Two of the four rotors of a five-inch quadcopter turn clockwise, seen from above, and each needs a propeller that lifts 17 N at 30,000 rpm with no more than 0.22 N m. It slides on a 5 mm shaft, rests on a flat seat 11 mm across, and is clamped from above by an M5 nut with an 11.8 mm flange; nut and shaft allow 7 mm of height between seat and flange. The next rotor's axis is 136.6 mm away and its propeller is of the same size. The rear rotor of this hand also has the aircraft's tail beside it, 68 mm from its axis at the height of the blades. Propellers hit branches and gates and are replaced often, so they must be tough and cheap. The schools fly at 0 to 40 °C and need 10,000 of this hand a year.

Toughness and a low price at 10,000 a year lead to injection-moulded polycarbonate.

The tips run at a radius of 64.7 mm, which leaves 7 mm to the next disc and 3 mm to the tail. Three blades put more blade area into that disc than two of the same chord. The blade angle falls from 26 degrees near the hub to 12 at the tip, a pitch of about 3.5 inches over the outer third. Thickness, square to the blade, falls from about 3 mm at the hub, where bending is greatest, to 0.7 mm at the tip.

Each section has an elliptic nose and a slightly cambered mean line, and stays full between nose and tail, so that the melt reaches the tip. The trailing edge is 0.3 mm thick for the same reason.

The hub is 7 mm high and 12.6 mm across, so the nut's flange bears wholly on it. Its bore starts at 5.05 mm and opens slightly upward, as draft for the core; the close end at the seat centres the propeller. The mould's parting line climbs along each blade's root, from 2.2 mm above the seat at the trailing edge to 5.2 mm at the leading edge, and slopes down again before the next blade. A hub wall that narrowed upward over its whole height would be undercut under the blades by up to 0.09 mm for the mould's lower half, and a ridge at one height would still leave part of that. So the wall is straight over its whole height, and neither half of the mould is undercut. It has no draft, but neither half slides along it for more than 5.2 mm, and the mould is polished there in the direction in which it opens. Shrinkage helps: 0.5% of the hub's 3.8 mm wall, or about 0.02 mm, draws it off the steel.

The part in build123d (millimetres):

```python
"""Propeller CW."""

import math
from functools import cache
from build123d import *

HUB_D, HUB_H, HUB_BORE, BLADES, TRAILING_EDGE, BLADE_CAMBER = 12.6, 7, 5.05, 3, 0.3, 0.04
NOSE_RUN, TAIL_RUN = (1.4, 0.35), (1.9, 0.6)  # in thicknesses, and as a share of the chord at most; full between them, so that the blade fills
BLADE_ROWS = [(4, -3, 3, 3.8, 25, 3.6), (9, -3.6, 4, 4, 26, 3), (14, -5, 5.6, 4.3, 26, 2.4), (20, -6.2, 6.4, 4.4, 24, 1.9), (29, -5.8, 6.7, 4.5, 21, 1.6),
              (38, -5.2, 6.5, 4.6, 18.5, 1.45), (47, -4.6, 6, 4.6, 16.5, 1.35), (55, -4.2, 4.9, 4.6, 15, 1.25), (61, -3.9, 3.2, 4.5, 13, 1.1), (64.6, -3.6, 0.2, 4.3, 12, 0.7)]
DRAFT = 1


def lean(height, draft=DRAFT):
    """How far a drafted wall leans over that height."""
    return height * math.tan(math.radians(draft))


def mean_line(row, along):
    """The point of a blade's cambered mean line at that share of the chord, from the trailing edge."""
    r, trailing, leading, height, angle, _ = row
    chord = leading - trailing
    return Vector(r, trailing + chord * along, height + (along - 0.5) * chord * math.tan(math.radians(angle)) + 4 * BLADE_CAMBER * chord * (along * (1 - along) - 0.125))


def aerofoil(row):
    """An elliptic nose, and a tail that runs out to a thin land."""
    _, trailing, leading, _, _, thickest = row
    nose_share, tail_share = (min(most, run * thickest / (leading - trailing)) for run, most in (NOSE_RUN, TAIL_RUN))
    points = []
    for angle in range(-180, 181, 15):
        s = (1 - math.cos(math.radians(angle))) / 2
        nose, tail = max(0, 1 - s / nose_share), max(0, 1 - (1 - s) / tail_share)
        thickness = thickest * math.sqrt(1 - nose ** 2) - (thickest - TRAILING_EDGE) * tail ** 2
        points.append(mean_line(row, 1 - s) + Vector(0, 0, math.copysign(thickness / 2, angle)))
    return Wire([Edge.make_spline(points, parameters=list(range(len(points)))), Edge.make_line(points[-1], points[0])])


def blade():
    return Solid.make_loft([aerofoil(row) for row in BLADE_ROWS])


@cache
def make_propeller_ccw():
    with BuildPart() as propeller:
        # straight, since the mould's parting line climbs and falls along the hub's wall
        Cylinder(HUB_D / 2, HUB_H, rotation=(0, 0, 180), align=(Align.CENTER, Align.CENTER, Align.MIN))
        with PolarLocations(0, BLADES):
            add(blade())
        Cone(HUB_BORE / 2, HUB_BORE / 2 + 0.6 * lean(HUB_H), HUB_H, align=(Align.CENTER, Align.CENTER, Align.MIN), mode=Mode.SUBTRACT)
    return propeller.part


part = make_propeller_ccw()
about = Plane.XZ

with BuildPart() as twin:
    add(part)
    mirror(about=about, mode=Mode.REPLACE)

result = twin.part
```
